Each of a robot's three large servo motors drives its reducer through a spur pair. Design the gear on the motor shaft; one design must serve all three places, 450 pieces a year.

From the motor's flange face:
- Shaft 35 mm, from a 41 mm shoulder at 4 to its end at 60; key 10 x 8, standing 3 proud, from 8 to 57; M12 thread in the end for a screw and a 44 mm washer.
- Mating wheels: module 3, 20°, faces from 28 to 60. One has 92 teeth at 172.5 mm centres; two have 27 teeth at 75 mm.
- The gear enters with the motor through a 90 mm hole.
- 175 N m at peak, up to 3,600 rpm, reversing, in oil.
- Tooth grinding can be bought in.

Both centre distances give the same answer: 2 x 75 / 3 - 27 = 23 teeth, and 2 x 172.5 / 3 - 92 = 23. So one gear, 75 across the tips, fits all three places and passes the 90 hole.

Peak tooth force is 175 / 0.0345 = 5,070 N. Over 32 mm of shared face, with a form factor of 0.33, the root sees about 160 MPa. That reverses, and the flanks run at 13 m/s, so I take 16MnCr5, hobbed and case hardened, with the bore ground and the flanks ground outside.

The teeth are 34 wide, from 26.5 to 60.5, and so overlap the wheel at both ends. A 56 mm hub fills the way back to the shoulder and gives the key its length. In all the gear is 56.5 long, 0.5 more than the shaft from its shoulder, so the washer clamps the gear and not the shaft end. Over the keyway's corners 9.4 mm of metal remains below the tooth roots.

The model, in CadQuery:

```python
"""Main pinion. z = 0 is the end against the motor shaft's shoulder, 4 from the motor's flange face; z runs toward the shaft's end."""

import math
import cadquery as cq


def polar(radius, angle):
    return radius * math.cos(math.radians(angle)), radius * math.sin(math.radians(angle))


EDGE_BREAK = 0.5
KEY_W, KEY_IN_HUB = 10, 3.3  # DIN 6885
MODULE, BACKLASH, PRESSURE_ANGLE = 3, 0.15, 20
SHAFT = 35
HUB_D, RIM_D = 56, 75
RIM_START, LENGTH = 22.5, 56.5

teeth = 23


def gap_angle(radius, module, teeth, backlash):
    """Half the gap between two involute teeth at a radius, in degrees."""
    pressure, pitch = math.radians(PRESSURE_ANGLE), module * teeth / 2
    here = math.acos(min(1, pitch * math.cos(pressure) / radius))
    return math.degrees(math.pi / 2 / teeth + backlash / 2 / pitch + math.tan(here) - here - math.tan(pressure) + pressure)


def spur_gaps(teeth, z0, z1, module=MODULE, backlash=BACKLASH):
    """Involute gaps, the first on +x."""
    pitch = module * teeth / 2
    root = pitch - 1.25 * module
    form = max(pitch * math.cos(math.radians(PRESSURE_ANGLE)), pitch - 0.9 * module)
    past = pitch + 1.1 * module
    radii = [form + (past - form) * k / 5 for k in range(6)]
    flank = [polar(r, gap_angle(r, module, teeth, backlash)) for r in radii]
    toe = polar(root, 19 / teeth)
    gap = (
        cq.Workplane("XY", origin=(0, 0, z0))
        .moveTo(toe[0], 0)
        .lineTo(*toe)
        .tangentArcPoint(flank[0], relative=False)
        .spline(flank[1:], includeCurrent=True)
        .lineTo(flank[-1][0], 0)
        .mirrorX()
        .extrude(z1 - z0)
    )
    return cq.Workplane("XY").polarArray(0, 0, 360, teeth).eachpoint(lambda loc: gap.val().moved(loc))


hub = (
    cq.Workplane("XY")
    .circle(HUB_D / 2)
    .extrude(RIM_START)
    .faces("<Z")
    .edges()
    .chamfer(EDGE_BREAK)
)
rim = (
    cq.Workplane("XY", origin=(0, 0, RIM_START))
    .circle(RIM_D / 2)
    .extrude(LENGTH - RIM_START)
    .faces("<Z or >Z")
    .edges()
    .chamfer(EDGE_BREAK)
)
gear = (
    hub.union(rim)
    .faces(">Z")
    .workplane(origin=(0, 0, LENGTH))
    .hole(SHAFT)
    .edges(cq.selectors.RadiusNthSelector(0))
    .chamfer(EDGE_BREAK)
)

# A broached keyway on the +x side of the bore.
keyway = cq.Workplane("XY").box(SHAFT / 2 + KEY_IN_HUB, KEY_W, LENGTH, centered=(False, True, False))

result = gear.cut(keyway).cut(spur_gaps(teeth, RIM_START, LENGTH))
```
